Where a handrail leaves a trainer's column, a boss must fill the space between the column's curved shell and a rubbery cone on the rail. With x to the right, y rearward and z up, the cone's 116 mm mouth (2.5 mm wall, narrowing to 50 mm over 198 mm) is centred at (-163, 765, 1565). The rail points forward, 42.5 degrees to the left and 20 down. At z = 1300, 1560 and 1800 the front shell's half width is w = 152, 168, 186, its face f = 763, 754, 754 and its rear edge e = 870, 875, 885; between them y = f + (e - f)(0.55s² + 0.45s⁸), s = x/w. The rear shell must come off alone. A key for an M6 cap screw passes square to the rail, 52 mm behind the mouth and 24.5 mm above the rail's axis, outward to the rear and 19 degrees down. 150 a year.

The boss meets a doubly curved shell at a slant, so its foot is a saddle with no flat to hold or mould from. Moulded into the formed shell it would undercut the tool. At 150 a year I print it in resin and paint it with the shell.

It is a hollow boss with walls of 2.6 to 3.2 mm, and 2 mm in the lip. From the cone's 116 mm mouth it flares by 12 degrees toward the column, which gives the glued foot more width. The saddle is cut to the shell's surface with 0.1 mm for glue. In front, a 6 mm lip of 110 mm enters the cone's 111 mm mouth and follows its taper, so the cone stays centred and hides the joint.

The boss's foot lies wholly on the front shell and ends about 6 mm in front of its rear edge, so the rear shell comes off without touching it. An 8 mm hole lets the key reach the clamp screw with the shells on.

CAD program (build123d, mm):

```python
"""Middle collar left. The origin is the centre of the cone's mouth; z points along the rail, away from the column, x level to the right and forward, and y upward."""

import functools
import math
from collections import namedtuple
from build123d import *

Drilled = namedtuple("Drilled", "at along d depth thread sink reamed", defaults=[0, 0, False])
UP = (0, 0, 1)
AFT = (0, 1, 0)
RIGHT = (1, 0, 0)
SIDES = (-1, 1)


def sin(angle):
    return math.sin(math.radians(angle))


def cos(angle):
    return math.cos(math.radians(angle))


def tan(angle):
    return math.tan(math.radians(angle))


SEAM = 0.8
COLUMN = [(330, 135, 801, 870, 1012), (700, 137, 790, 869, 1012), (1100, 143, 775, 869, 1012),
          (1300, 152, 763, 870, 1012), (1560, 168, 754, 875, 1012), (1800, 186, 754, 885, 1012),
          (1950, 184, 768, 912, 1014), (2040, 178, 803, 945, 1020), (2150, 169, 920, 1000, 1032)]
COLUMN_BOW = 0.55  # share of a plain arch in the section; the rest turns in at the edges
RAIL_SPLAY, RAIL_FALL = 42.5, 20
RAIL_ROOTS = [(194, 792, 1853), (163, 765, 1565), (133, 755, 1275)]  # where each cone meets its collar
CONE_L, CONE_D, CONE_TIP_D, CONE_WALL = 198, 116, 50, 2.5
COLLAR_L, COLLAR_FLARE, COLLAR_WALL, COLLAR_LIP = 170, 12, 2, 6
SPINE_D = 80
SPINE_Y = 945
SPINE_FRONT = SPINE_Y - SPINE_D / 2
YOKE_D = 40
YOKE_Y = SPINE_FRONT - YOKE_D
SOCKET_L = 100
LOCK_SCREW_Z = 42
RAIL_CLAMP_W = 15
RAIL_CLAMP_SCREW = (9, 24.5, 0)
RAIL_CLAMP_TURNS = [(0, 0, 0), (0, 0, 0), (180, 0, 142)]
KEY_HOLES = (8, 10)
GLUE = 0.1


def facing(at, z, x=None):
    """A place whose z axis points along z."""
    return Location(Plane(Vector(at), x_dir=x, z_dir=Vector(z)))


def half_section(points):
    """The sketch of a round piece, from (radius, z) points."""
    with BuildSketch(Plane.XZ) as sketch:
        with BuildLine():
            Polyline(*points, close=True)
        make_face()
    return sketch.sketch


def peg(d, at, along, length, mode=Mode.ADD):
    with Locations(facing(at, along)):
        Cylinder(d / 2, length, align=(Align.CENTER, Align.CENTER, Align.MIN), mode=mode)


def column_row(z):
    """Half width, face, seam and back at height z, on a smooth curve through the rows."""
    k = max(i for i in range(len(COLUMN) - 1) if i == 0 or COLUMN[i][0] <= z)
    before, a, b, after = (COLUMN[min(max(i, 0), len(COLUMN) - 1)] for i in range(k - 1, k + 3))
    step = b[0] - a[0]
    t = (z - a[0]) / step
    return [(1 + 2 * t) * (1 - t) ** 2 * a[i] + t * t * (3 - 2 * t) * b[i]
            + step * t * (1 - t) * ((1 - t) * (b[i] - before[i]) / (b[0] - before[0]) - t * (after[i] - a[i]) / (after[0] - a[0])) for i in range(1, 5)]


def column_y(way, x, z):
    """The outside of the front (-1) or rear (1) shell."""
    half, face, seam, back = column_row(z)
    crown, s = face if way < 0 else back, x / half
    return crown + (seam - crown) * (COLUMN_BOW * s ** 2 + (1 - COLUMN_BOW) * s ** 8)


def column_point(way, x, z, wall=0):
    """A point of the section at z, wall under the outside."""
    y = column_y(way, x, z)
    across, up = (column_y(way, x + 0.01, z) - y) * 100, (column_y(way, x, z + 0.01) - y) * 100
    step = way * wall * math.hypot(1, across, up) / (1 + across ** 2)
    return Vector(x + step * across, y - step, z)


def rail_way(side):
    """The way in which the rails leave the column."""
    return Vector(side * sin(RAIL_SPLAY) * cos(RAIL_FALL), -cos(RAIL_SPLAY) * cos(RAIL_FALL), -sin(RAIL_FALL))


def rail_root(k, side):
    x, y, z = RAIL_ROOTS[k]
    return Vector(side * x, y, z)


def socket_seat(k, side):
    """Where a rail's axis meets the face of its yoke."""
    return rail_root(k, side) + rail_way(side) * ((YOKE_Y - RAIL_ROOTS[k][1]) / rail_way(side).Y)


def collar_place(k, side):
    way = rail_way(side)
    return facing(rail_root(k, side), way, Vector(UP).cross(way))


@functools.cache
def collar(k):
    """The boss under a cone, saddled to the front shell; a piece of its own, as it would undercut the forming tool"""
    r, flare, lip = CONE_D / 2, COLLAR_L * tan(COLLAR_FLARE), CONE_D / 2 - CONE_WALL - 0.4
    tip = lip - COLLAR_LIP * (CONE_D - CONE_TIP_D) / 2 / CONE_L
    outside = [(r + flare, -COLLAR_L), (r, 0), (lip, 0), (tip, COLLAR_LIP)]
    inside = [(r + flare - COLLAR_WALL, -COLLAR_L), (r - COLLAR_WALL, -COLLAR_LIP), (lip - COLLAR_WALL, -COLLAR_WALL), (tip - COLLAR_WALL, COLLAR_LIP)]
    low, high = (Vector(0, column_row(z)[2] - SEAM / 2, z) for z in (RAIL_ROOTS[k][2] - 30, RAIL_ROOTS[k][2] + 30))
    seam = collar_place(k, 1).inverse() * facing(low, Vector(RIGHT).cross(high - low))
    with BuildPart() as boss:
        for points, wall, mode in ((outside, 0, Mode.ADD), (inside, COLLAR_WALL, Mode.SUBTRACT)):
            shape = Solid.revolve(half_section([(0, -COLLAR_L), *points, (0, COLLAR_LIP)]).face(), 360, Axis.Z)
            add(shape.split(Plane(seam).offset(wall)), mode=mode)
        add(column_core(RAIL_ROOTS[k][2]).moved(collar_place(k, 1).inverse()), mode=Mode.SUBTRACT)
        for hole in key_holes(k):
            with Locations(collar_place(k, 1).inverse()):
                peg(hole.d, hole.at, hole.along, hole.depth, Mode.SUBTRACT)
    return max(boss.solids(), key=lambda solid: solid.volume)


def column_core(height):
    """Both shells' outside round one height, with a glue line on it."""
    sections = []
    for z in range(height - 90, height + 181, 30):
        half = column_row(z)[0]
        ends = [Vector(side * (half + GLUE), column_row(z)[2], z) for side in SIDES]
        sections.append(Face(Wire([Edge.make_spline([ends[0], *(column_point(way, half * sin(6 * k) / sin(66), z, -GLUE) for k in range(-10, 11)), ends[1]][::way],
                                                    parameters=list(range(23))) for way in SIDES])))
    with BuildPart() as core:
        loft(sections)
    return core.part


def socket_screw(k, side):
    """A place on a socket's axis whose z points out through its lock screw, to the rear."""
    return socket_place(k, side) * facing((0, 0, LOCK_SCREW_Z), RIGHT, AFT)


def clamp_place(k, side):
    return socket_place(k, side) * Pos(0, 0, SOCKET_L - RAIL_CLAMP_W / 2) * Rot(90 - 90 * side, 0, 0) * Rot(*RAIL_CLAMP_TURNS[k])


def clamp_screw(k, side):
    return clamp_place(k, side) * facing(RAIL_CLAMP_SCREW, RIGHT)


def key_holes(k):
    """A straight key reaches each clamp, and the top lock screw, through the collar"""
    places = [clamp_screw(k, 1), socket_screw(k, 1)] if k == 0 else [clamp_screw(k, 1)]
    return [Drilled(spot(place), way_of(place), d, 90) for place, d in zip(places, KEY_HOLES)]


def spot(place, x=0, y=0, z=0):
    return list((place * Pos(x, y, z)).position)


def way_of(place, way=UP):
    return list((place * Pos(*way)).position - place.position)


def socket_place(k, side):
    way = rail_way(side)
    return facing(socket_seat(k, side), way, Vector(AFT) - way * way.Y)


part = collar(1)

with BuildPart() as other:
    add(part)
    mirror(about=Plane.YZ, mode=Mode.REPLACE)

result = other.part
```
